Design the low beam of a glazed roof frame that slopes at 7°: it lies on two rafters with 240 mm flanges at 5250 mm centres, may not be longer than that spacing, and carries 1.3 kN/m of snow and dead weight over 5.1 m. From the bay's middle and the rafters' tops, the panes' rubber bed lies 160 mm up; six hollow rails, 80 mm wide and 40 mm high, meet the upslope face at ±485, ±1455 and ±2425 mm with their tops at 160 mm, and 160 mm high side channels meet it at both ends; glass stops sit opposite the rails on the downslope face, 126 to 142 mm up. A gutter with six holes 900 mm apart, the inner two at ±450 mm and all 40 mm upslope of the downslope face, hangs below, and solar cables in 40 mm grommets cross the beam 2585 mm left of the middle, seen from upslope, and 80 mm up; 300 beams a year must last 25 years outdoors without recoating.

1.3 kN/m over 5.1 m bends the beam with 1.3 × 5.1² / 8 = 4.2 kN·m. I take a rectangular tube of 80 × 160 × 4 mm in S235, standing on edge. It sees about 56 MPa and sags 9 mm, and its height brings the glass bed to the right level without packing.

Sawn to 5246 mm, it leaves 4 mm to the next frame. Its flat sides take the welds of rails, channels and stops. Only at the tops of rails and channels, and at the channels' feet, does the tube's corner, of 8 mm radius, leave a groove; it is filled with weld and ground flush, so that the glass bed and the rafters meet no bead.

The frame is hot-dip galvanised after welding, so zinc must reach the inside. A 20 mm hole behind each rail joins the two hollows. These holes weaken only one wall, and the stress there stays near 60 MPa.

Six M5 threads in the underside hold the gutter; the 4 mm wall gives five turns. They are tapped after the zinc bath, which would clog them. The 40 mm cable hole passes through both sides above a rafter's flange, where the beam hardly bends.

The model, in OpenSCAD:

```openscad
// Cross beam.

$fn = 96;

BAY = 5250;
FASCIA_T = 2;
ROOF_SCREW_D = 5;
CASSETTE_W = BAY - 2 * FASCIA_T;
BEAM_W = 80;
BEAM_H = 160;
BEAM_T = 4;
COLUMNS = 5;
RAIL_PITCH = 970;
RAIL_H = 40;
RAIL_X = [for (k = [0:COLUMNS]) (k - COLUMNS / 2) * RAIL_PITCH];
ZINC_VENT_D = 20;
TRIM_SCREW_X = [for (k = [0:5]) (k - 2.5) * 900];
WAY_X = 40;
WAY_D = 40;
eps = 0.1;

module rounded_rectangle(width, height, r) {
    offset(r = r)
        square([width - 2 * r, height - 2 * r], center = true);
}

// A rectangular tube's section.
module ring(width, height, wall, outer_r, inner_r) {
    difference() {
        rounded_rectangle(width, height, outer_r);
        rounded_rectangle(width - 2 * wall, height - 2 * wall, inner_r);
    }
}

// A drill that enters the beam's -y face at x, z.
module front_drill(x, z, d, depth) {
    translate([x, -BEAM_W / 2 - eps, z])
        rotate([-90, 0, 0])
            cylinder(d = d, h = depth + 2 * eps);
}

// A cross beam about its own axis. The rails meet its -y face, where they vent into it in the zinc bath.
module beam_tube() {
    difference() {
        rotate([90, 0, 90])
            linear_extrude(CASSETTE_W, center = true)
                ring(BEAM_W, BEAM_H, BEAM_T, 2 * BEAM_T, BEAM_T);
        for (x = RAIL_X)
            front_drill(x, (BEAM_H - RAIL_H) / 2, ZINC_VENT_D, BEAM_T);
    }
}

module front_beam() {
    difference() {
        beam_tube();
        for (x = TRIM_SCREW_X)  // for the gutter
            translate([x, 0, -BEAM_H / 2 - eps])
                cylinder(d = ROOF_SCREW_D, h = BEAM_T + 2 * eps);
    }
}

difference() {
    front_beam();
    front_drill(WAY_X - BAY / 2, 0, WAY_D, BEAM_W);
}
```
